Two rails along the top of a transformer frame carry its lifting eyes. This is the rear one. Datum: middle of the rail's length and width, at its top face; x along the rail, y to the rear.

- End plates, 101.6 wide, are welded on at x -501.5 and 501.5. The posts' faces stand 13 beyond.
- M20 lifting bolts come up from below at x -473 and 473, y -11.2. Each eye pulls 4,450 N upward. The bolts' heads bear on steel pads, 57 long, 60 wide and 6 thick, which are welded under the rail's web at x -473 and 473, y 0.
- An M10 bonding bolt stands up at x -361, y -25.
- A bracket is held by one M6 screw on the rear side, x -344, 25 below the top. Its face is at y 50.8.
- An insulating sheet crosses the rail; its notch is 104.6 wide and 41.5 deep.
- Bolt heads and the end bolts' nuts must be reachable from below.
- 150 are needed each year, for use indoors.

The notch allows a section just over 100 wide and 40 deep, with access from below, so the rail is a channel folded from 6 mm S235 plate and open downward. It is 101.6 wide to match the end plates, 40 deep and 1,003 long. Laser cutting and two folds make it without tooling.

The eyes sit close to the ends, which keeps the bending small. From eye to post face is 514.5 - 473 = 41.5 mm, so the moment is 4,450 × 41.5 = 185 N m. With the 22 mm bolt hole taken out, the section modulus is about 4,500 mm³, which gives 41 MPa against a yield of 235.

Each bolt also bends the web across the rail. Take a strip as long as the pad, 57 mm, resting on the middles of the flanges, 95.6 apart. The bolt is 36.6 from one and 59 from the other, so the moment is 4,450 × 36.6 × 59 / 95.6 = 101 N m. Less the hole, 35 mm of bare 6 mm web would be at about 480 MPa, past yield. With the pad welded on it is 12 mm thick and at 120 MPa; beside the pad, the web alone has 49 N m and 143 MPa. The rail must not be lifted by without its pads.

The inside bend radius is 7.5. The bonding bolt has an 11 mm hole in the web. The bracket's M6 thread is tapped straight into the 6 mm rear flange, where a nut would be awkward to hold.

The model, in CadQuery:

```python
"""Rear top rail."""

import cadquery as cq

SIDES = (-1, 1)
CLEAR = {3: 3.4, 4: 4.5, 6: 6.6, 10: 11, 12: 14, 16: 17.5, 20: 22}  # clearance holes by thread
FRAME_X, TOP_Z = 524, 1800
ANGLE_T = 9.5
CLAMP_Y = 140
FLANGE_X = FRAME_X - ANGLE_T
RAIL_W = 101.6
RAIL_H = 40
RAIL_T = 6
RAIL_BEND = 7.5
RAIL_END_T = 12
SHIM_T = 1
RAIL_X, RAIL_Y = FLANGE_X - SHIM_T - RAIL_END_T, CLAMP_Y - RAIL_W / 2
EYE_X = 473
EYE_Y = 78
BOND_X, BOND_Y = -361, -25  # bonding bolts, from a rail's middle; the front one earths the core, the rear one is spare
BARRIER_X, BARRIER_T = -295, 6  # the insulating sheet that crosses the rail lies on the -x side of this plane
FILLER_X = BARRIER_X - BARRIER_T
UPPER_BRACKET = dict(y=CLAMP_Y, z=1775, wide=32, long=67, hole=43)

side = 1

inside = (
    cq.Workplane("XY", origin=(0, 0, -RAIL_H))
    .box(2 * RAIL_X, RAIL_W - 2 * RAIL_T, RAIL_H - RAIL_T, centered=(True, True, False))
    .edges("|X and >Z")
    .fillet(RAIL_BEND)
)

rail = (
    cq.Workplane("XY", origin=(0, 0, -RAIL_H))
    .box(2 * RAIL_X, RAIL_W, RAIL_H, centered=(True, True, False))
    .edges("|X and >Z")
    .fillet(RAIL_BEND + RAIL_T)
    .cut(inside)
)

rail = (
    rail.copyWorkplane(cq.Workplane("XY"))
    .pushPoints([(e * EYE_X, side * (EYE_Y - RAIL_Y)) for e in SIDES])
    .hole(CLEAR[20])
    .pushPoints([(BOND_X, BOND_Y)])
    .hole(CLEAR[10])
)

bracket_hole = (
    cq.Workplane("XZ")
    .moveTo(FILLER_X - UPPER_BRACKET["hole"], UPPER_BRACKET["z"] - TOP_Z)
    .circle(6 / 2)  # tapped M6
    .extrude(-side * RAIL_W / 2)
)

result = rail.cut(bracket_hole)
```
